- Outer track for one row of crossed rollers, 3 mm in diameter, under a moving table. Datum: middle of the roller line.
- The fixed inner track's face lies 0.6 mm to the other side of that line.
- Table seat: a ceiling 3.75 mm above the line and a wall 8.3 mm behind it. M4 screws come down from the table at ±22.25 mm along, 5.4 mm behind the line.
- On one side of the slide, set screws push on the rail's back at line height to preload the rollers. The seat wall on that side is 8.5 mm behind the line.
- The fixed body lies 4.2 mm below the line.
- The roller cage is 39.45 mm long and shifts 15 mm along the rail in a stroke. It goes in from one end.
- Each end carries a small keeper plate on an M2.5 screw, 5.4 mm behind the line.
- Needed: 4,000 a year.

Cage length plus its shift is 54.45 mm. I make the rail 62 mm long, which leaves room for the cage to creep.

The section is 7.7 x 7.5 mm. It fills the space from 0.6 mm off the roller line to the seat wall, less 0.2 mm on the preloaded side, where the set screws need room to move the rail. It stays 0.45 mm clear of the body.

The rollers need a hard groove and the screws need soft threads. O1 steel is milled soft, induction hardened along the raceway only, and ground. That matters here, since just 1 mm of steel separates the groove's relief from the M4 threads.

The M4 holes are tapped right through, and both ends get an M2.5 hole and a 30 degree flare in the groove. The rail is therefore symmetrical end for end, and one part serves both sides of the slide.

The part in FreeCAD (millimetres):

```python
"""Side rail. Its origin is the middle of the roller line."""

import FreeCAD as App
import Part
from FreeCAD import Vector
from math import radians, sqrt, tan

EDGE = 0.3
LEAD_IN = 30  # degrees, on the cones that rollers are pushed over
PITCH = {2: 0.4, 2.5: 0.45, 3: 0.5, 4: 0.7, 5: 0.8, 6: 1, 8: 1}  # M8 is fine pitch
RAIL_SCREW_X, RAIL_SCREW_Y = (20, 64.5), 18.5
ROLLER_D = 3
GUIDE_W = 25
RACE_GAP = 1.2  # between guide and rail
ROLLER_Y = (GUIDE_W + RACE_GAP) / 2
VEE = ROLLER_D / sqrt(2)  # from the roller line to the root of a groove
VEE_RELIEF_W, VEE_RELIEF = 0.8, 2.4  # grinding relief
RACE_MOUTH_D = 4  # lead-in at the ends where the cages are fed in
RAIL_L, RAIL_W, RAIL_H = 62, 7.7, 7.5
RAIL_HOLE_X = (RAIL_SCREW_X[1] - RAIL_SCREW_X[0]) / 2
RAIL_HOLE_Y = RAIL_SCREW_Y - ROLLER_Y
KEEPER_THREAD_H = 3.9  # in the ends of rails and guide
SIDES = (-1, 1)  # the rail's two ends


def drill_point(d):
    return d / 2 / tan(radians(59))


def lead_in(wide, narrow):
    """The length of a lead-in cone between two diameters."""
    return (wide - narrow) / 2 / tan(radians(LEAD_IN))


def tap_drill(d):
    return round(d - PITCH[d], 2)


def drilled_for(d, depth):
    """How deep the tap drill goes at full diameter."""
    return depth + 2 * PITCH[d]


def thread_mouth(d):
    return 0.3 if d >= 5 else 0.1


def tapped_hole(p, into, d, depth):
    """The cutters of a tapped hole that starts at p and runs along the unit vector into."""
    mouth, drill, floor = thread_mouth(d), tap_drill(d), drilled_for(d, depth)
    return [
        Part.makeCone(d / 2 + mouth, d / 2, mouth, p, into),
        Part.makeCylinder(d / 2, depth, p, into),
        Part.makeCylinder(drill / 2, floor, p, into),
        Part.makeCone(drill / 2, 0, drill_point(drill), p + into * floor, into),
    ]


def race_mouth(p, into):
    return Part.makeCone(RACE_MOUTH_D / 2, 0, lead_in(RACE_MOUTH_D, 0), p, into)


def raceway(line_y, line_z, way):
    """The 90 degree groove and its relief, cut from a roller line toward +y or -y."""
    root = VEE - VEE_RELIEF_W / 2
    half = [(0, VEE), (root, VEE_RELIEF_W / 2), (VEE_RELIEF, VEE_RELIEF_W / 2)]
    points = [Vector(-RAIL_L / 2, line_y + way * u, line_z + v) for u, v in half]
    points += [Vector(-RAIL_L / 2, line_y + way * u, line_z - v) for u, v in half[::-1]]
    face = Part.Face(Part.makePolygon(points + points[:1]))
    return face.extrude(Vector(RAIL_L, 0, 0))


rail = Part.makeBox(RAIL_L, RAIL_W, RAIL_H, Vector(-RAIL_L / 2, RACE_GAP / 2, -RAIL_H / 2))
back_edges = [
    e for e in rail.Edges
    if abs(e.CenterOfMass.y - RACE_GAP / 2 - RAIL_W) < 1e-6 and abs(e.Length - RAIL_L) < 1e-6
]
rail = rail.makeChamfer(EDGE, back_edges)
rail = rail.cut(raceway(0, 0, 1))
for s in SIDES:
    rail = rail.cut(Part.makeCylinder(4 / 2, RAIL_H, Vector(s * RAIL_HOLE_X, RAIL_HOLE_Y, -RAIL_H / 2)))
for s in SIDES:
    into = Vector(-s, 0, 0)
    for cutter in tapped_hole(Vector(s * RAIL_L / 2, RAIL_HOLE_Y, 0), into, 2.5, KEEPER_THREAD_H):
        rail = rail.cut(cutter)
    rail = rail.cut(race_mouth(Vector(s * RAIL_L / 2, 0, 0), into))

result = rail.removeSplitter()
Part.show(result)
```
